Two links, one each side of a cradle, form the upper half of the toggle that snaps a 160 A circuit breaker shut, which makes 400,000 a year. Each joins the 2.2 mm end of a link pin to a 3.9 mm knee pin 17.3 mm away and turns with both; it lies between the cradle's face, 1.0 mm from the centre plane, and a spring's coil at 2.7 mm, where the link pin's 0.5 mm head must fit as well. It thrusts with an estimated 230 N as the contacts meet, then stops the toggle by landing sideways on a fixed 5 mm tube with the knee's axis 6.5 mm from the tube's, while a moulded wall passes 3.9 mm beyond the knee's axis, off the link's end.

This link is a strut and also the toggle's stop. A stamping of 1 mm DC01 suits both: with the pin's 0.5 mm head it takes 1.5 of the 1.7 mm between cradle and spring.

The knee end is an eye 8 mm across, because 4 + 2.5 = 6.5 mm is the distance at which the toggle must stop on the tube. A full round would reach 4 mm past the axis and strike the wall at 3.9 mm, so the end is cut flat at 3.5 mm. The 3.82 mm hole grips the 3.9 mm pin, which therefore turns with the link.

Towards the link pin the outline tapers to about 5 mm, with at least 1.3 mm of steel round the 2.2 mm hole. Bearing pressure there is 230/(2.2 × 1) = 105 MPa, acceptable for mild steel. Even if it were 5 mm wide throughout, the strut would buckle only at π² × 210,000 × 0.42/17.3² = 2,900 N.

The part in build123d (millimetres):

```python
"""Upper link. The knee pin is pressed into its big eye and turns with it.

The origin is on the link pin's axis at mid-thickness, 1.6 mm from the centre plane."""

from build123d import *

CUT = Mode.SUBTRACT
UPPER_LINK = 17.3
UPPER_EYE = 8
UPPER_T = 1
PIN_D = 3.9
APEX_TENON = 2.2


def outline(points, r=0):
    """A polygon with rounded corners. A corner is a point, or (point, its own radius)."""
    corners = [(p, r) if isinstance(p, Vector) or isinstance(p[0], (int, float)) else p for p in points]
    with BuildSketch() as s:
        Polygon(*[Vector(p) for p, _ in corners], align=None)
        for p, radius in corners:
            if radius:
                fillet(s.vertices().sort_by_distance(Vector(p))[0], radius)
    return s.face() if s.face().normal_at().Z > 0 else -s.face()


with BuildPart() as p:
    with BuildSketch():
        add(outline([((-2.4, -2.3), 2.3), (UPPER_LINK, -UPPER_EYE / 2), (UPPER_LINK, UPPER_EYE / 2), ((-2.4, 2.3), 2.3)]))
        with Locations((UPPER_LINK, 0)):
            Circle(UPPER_EYE / 2)
            Circle(PIN_D / 2 - 0.04, mode=CUT)
        Rectangle(2 * UPPER_LINK + 7, UPPER_EYE + 1, mode=Mode.INTERSECT)  # a flat that clears the moulded wall
        Circle(APEX_TENON / 2, mode=CUT)
    extrude(amount=UPPER_T / 2, both=True)

result = p.part
```
